- The stiff board inside a small child's bike saddle; it passes the rider's weight to the post.
- Datum: lowest point of the base's underside, on the bike's middle plane.
- Post: its top edge is 18 mm wide and runs from 32 mm behind to 53 mm ahead of the datum, hollowed to a 370 mm radius. There is solid wood below it.
- Foam pad above and round the edge: its egg-shaped outline runs from 95 mm behind to 77 mm ahead and is 95 mm wide.
- The cover's hem is glued to the underside.
- Load: 490 N, at worst centred 72 mm behind the datum.
- Damp may reach it. 20,000 a year.

The tail overhangs the post, and that sets the thickness. The load acts 40 mm behind the post's end: 490 × 40 = 19.6 N·m. Where the base leaves the post it is 79 mm wide, so 8 mm of birch plywood sees 23 MPa, against roughly 40.

The board is pressed to the post's 370 mm curve, so the glue line is even along the whole edge, and then routed. Its outline stays 6 mm inside the pad's, which lets foam wrap the rim where a child's legs rub. That makes it 160 × 83 mm.

Glue alone would have to resist the tail's peeling, so two 4 mm wood screws go down into the post, at the datum and 25 mm ahead. They stand square to the curve, and their heads are countersunk just below the surface so that they don't press into the pad.

The part in CadQuery (millimetres):

```python
"""Saddle base."""

from math import cos, radians, sin
import cadquery as cq

SADDLE_REAR, SADDLE_RADII, SADDLE_ANGLES = -95, (34, 135), (60, 123)  # plan
DISH_R = 370
BASE_T = 8
BASE_INSET = 6
BASE_SCREW_HEAD = 8
BASE_HOLE = 4.2
BASE_SCREWS = (0, 4)  # angles about the axis of the dish


def saddle_plan(grow=0):
    (rear, side), (a, b) = SADDLE_RADII, [radians(angle) for angle in SADDLE_ANGLES]
    nose = side + (rear - side) * sin(a) / sin(b)
    # centres of the arcs
    rear_x = SADDLE_REAR + rear
    side_x, side_y = rear_x + (side - rear) * cos(a), (side - rear) * sin(a)
    nose_x = side_x - (side - nose) * cos(b)
    # ends and middle of a side arc
    x1, y1 = rear_x - (rear + grow) * cos(a), (rear + grow) * sin(a)
    middle = (a + b) / 2
    x2, y2 = side_x - (side + grow) * cos(middle), (side + grow) * sin(middle) - side_y
    x3, y3 = nose_x - (nose + grow) * cos(b), (nose + grow) * sin(b)
    return (
        cq.Workplane("XY")
        .moveTo(x1, -y1)
        .threePointArc((x2, -y2), (x3, -y3))
        .threePointArc((nose_x + nose + grow, 0), (x3, y3))
        .threePointArc((x2, y2), (x1, y1))
        .threePointArc((SADDLE_REAR - grow, 0), (x1, -y1))
        .close()
    )


def dished(plan, low, high):
    """The plan's part of a layer that follows the curve of the base, from low to high above its underside."""
    layer = (
        cq.Workplane("XZ", origin=(0, 0, DISH_R))
        .circle(DISH_R - low)
        .circle(DISH_R - high)
        .extrude(SADDLE_RADII[1], both=True)
    )
    return layer.intersect(plan.extrude(SADDLE_RADII[1], both=True))


base = dished(saddle_plan(-BASE_INSET), 0, BASE_T)

# countersunk screw hole, with room for the head above it
screw = (
    cq.Workplane("XZ", origin=(0, 0, BASE_T - 0.2))
    .polyline([
        (0, -BASE_T),
        (BASE_HOLE / 2, -BASE_T),
        (BASE_HOLE / 2, (BASE_HOLE - BASE_SCREW_HEAD) / 2),
        (BASE_SCREW_HEAD / 2, 0),
        (BASE_SCREW_HEAD / 2, BASE_T),
        (0, BASE_T),
    ])
    .close()
    .revolve(360, (0, 0), (0, 1))
)
for angle in BASE_SCREWS:
    base = base.cut(screw.rotate((0, 0, DISH_R), (0, 1, DISH_R), -angle))

result = base
```
